The rear end of each boom on a twin-boom drone needs a smooth skin round its tube, motor mount and cables. One design should serve both booms. Datum: the boom's axis, y forward.

The skin covers y -820 to -441. The carbon tube is 36 in diameter and ends at y -750; a neck of the same size carries on to a round collar of 42 at y -820. At the front it meets the next skin, 54 wide, from 33 below the axis to 24 above.

A lift motor, 84 across its base, stands at y -620 with its foot 25 above the axis. Its mount, 56 wide and 44 long, clamps round the tube, with screws that are reached from below. Three motor leads in a 7 mm bundle and a 3 mm servo lead run beside the tube.

The skin carries air loads only, at up to 120 km/h and in the rotor's wash. 120 a year.

Since the tube takes all the structural load, this can be a light shell: PA12, 1.2 thick, printed from powder and painted. It is 379 long, in one piece, and slides on from the tube's end before the neck and its collar are fitted, as the collar of 42 doesn't pass through the webs.

Its section changes from the round collar to 100 wide at the motor, then back to 54 at the next skin. That leaves a rim of about 7.5 on each side of the 85 opening for the motor's base. Below, an opening of 58 x 46 gives 1 round the clamp and lets a key reach its screws.

Two sets of crossed webs, 6 thick and 18 long at y -735 and -465, hold the shell on the tube. They are bored 36.2 for a bond line. Being a cross, they leave the four corners open, and the cables run there.

The shell is symmetrical from left to right, so one piece fits both booms.

CAD program (CadQuery, mm):

```python
"""Rear nacelle."""

import math
import cadquery as cq

BOOM_Z = 437
ROTOR_Y = 620
SIDES = (-1, 1)  # lower, upper
FIT = 0.2  # on a bonded tube in its hole
TUBE_D = 36
FAIRING_WALL, FAIRING_PAD = 1.2, (6, 18)  # webs that are bonded to the tube
FAIRING_SEAMS = (-820, -441, -62, 317, 696)  # four lengths that fit the printer
BOOM_ROWS = [(-820, 21, 416, 458, 2, 2), (-775, 23, 415, 460, 2.5, 2.3), (-710, 32, 413, 461, 3.4, 2.6), (-655, 47, 411, 461, 4.6, 3), (-620, 50, 410, 461, 5, 3),
             (-585, 47, 410, 461, 4.8, 3.2), (-530, 32, 408, 461, 4, 3.6), (-460, 27, 405, 461, 3.6, 4.2), (-340, 27, 402, 462, 3.6, 5), (-250, 28, 402, 465, 3.8, 5),
             (-160, 30, 402, 471, 4.6, 5), (-62, 30, 402, 464, 5, 5), (20, 30, 402, 461, 5, 5), (150, 27, 402, 461, 4, 5), (317, 25, 410, 461, 3.6, 3.8),
             (480, 25, 411, 461, 3.6, 3.6), (540, 32, 411, 461, 4, 3.3), (585, 45, 411, 461, 4.8, 3), (620, 48, 411, 461, 5, 3), (652, 44, 413, 460, 4.4, 2.8),
             (680, 28, 420, 453, 3, 2.4), (696, 7, 432, 442, 2, 2)]
SEAT_W = 56
SEAT_L = 44
MOTOR_BASE_D = 84


def sin(a):
    return math.sin(math.radians(a))


def cos(a):
    return math.cos(math.radians(a))


def steps(a, b, count):
    return [a + (b - a) * k / count for k in range(count + 1)]


def blend(rows, at):
    """The row at any station, on curves that pass through the given rows and never overshoot them."""
    k = min(max(sum(r[0] <= at for r in rows) - 1, 0), len(rows) - 2)
    rate = lambda j, i: (rows[j + 1][i] - rows[j][i]) / (rows[j + 1][0] - rows[j][0])

    def slope(j, i):
        p, q = rate(max(j - 1, 0), i), rate(min(j, len(rows) - 2), i)
        return 2 * p * q / (p + q) if p * q > 0 else 0

    h = rows[k + 1][0] - rows[k][0]
    t = (at - rows[k][0]) / h
    return [(1 + 2 * t) * (1 - t) ** 2 * rows[k][i] + t * (1 - t) ** 2 * h * slope(k, i) + t * t * (3 - 2 * t) * rows[k + 1][i] + t * t * (t - 1) * h * slope(k + 1, i)
            for i in range(1, len(rows[0]))]


def hull_point(rows, y, angle, inset=0.0):
    """The point at that angle round the section, so far inside the surface."""
    def at(y, angle):
        half, bottom, top, above, below = blend(rows, y)
        n, high = (above, top) if sin(angle) >= 0 else (below, -bottom)
        r = (abs(cos(angle)) ** n + abs(sin(angle)) ** n) ** (-1 / n)
        return cq.Vector(half * r * cos(angle), y, high * r * sin(angle))

    point = at(y, angle)
    if not inset:
        return point
    normal = (at(y + 0.5, angle) - at(y - 0.5, angle)).cross(at(y, angle + 0.01) - at(y, angle - 0.01)).normalized()
    across = cq.Vector(normal.x, 0, normal.z)
    return point - across * (inset / across.dot(across))


def hull_edge(rows, y, side, inset):
    """The upper (1) or lower (-1) half of a section, from +x to -x."""
    row = [hull_point(rows, y, side * angle, inset) for angle in steps(0, 180, 24)]
    for k in (0, -1):
        row[k] = cq.Vector(row[k].x, y, 0)
    rise = row[1].z
    return cq.Edge.makeSpline(row, tangents=[cq.Vector(0, 0, rise), cq.Vector(0, 0, -rise)],
                              parameters=list(range(len(row))), scale=False)


def hull(rows, stations, inset=0.0):
    sections = [cq.Wire.assembleEdges([hull_edge(rows, y, side, inset) for side in SIDES]) for y in stations]
    return cq.Workplane(obj=cq.Solid.makeLoft(sections))


BOOM_SHAPE = [(y, half, bottom - BOOM_Z, top - BOOM_Z, *full) for y, half, bottom, top, *full in BOOM_ROWS]
pads = (-735, -465)
stations = steps(FAIRING_SEAMS[0], FAIRING_SEAMS[1], 24)

room = hull(BOOM_SHAPE, stations, FAIRING_WALL)
for y in pads:
    web = cq.Workplane("XY", origin=(0, y, 0))
    room = room.cut(web.box(120, FAIRING_PAD[1], FAIRING_PAD[0]))
    room = room.cut(web.box(FAIRING_PAD[0], FAIRING_PAD[1], 120))

fairing = hull(BOOM_SHAPE, stations).cut(room)
for y in pads:
    fairing = fairing.cut(
        cq.Workplane("XZ", origin=(0, y, 0)).circle((TUBE_D + FIT) / 2).extrude(FAIRING_PAD[1], both=True)
    )

motor = cq.Workplane("XY", origin=(0, -ROTOR_Y, 12)).circle((MOTOR_BASE_D + 1) / 2).extrude(30)
seat = (
    cq.Workplane("XY", origin=(0, -ROTOR_Y, -10))
    .rect(SEAT_W + 2, SEAT_L + 2)
    .extrude(-30)
    .edges("|Z")
    .fillet(2)
)
fairing = fairing.cut(motor).cut(seat)

result = fairing
```
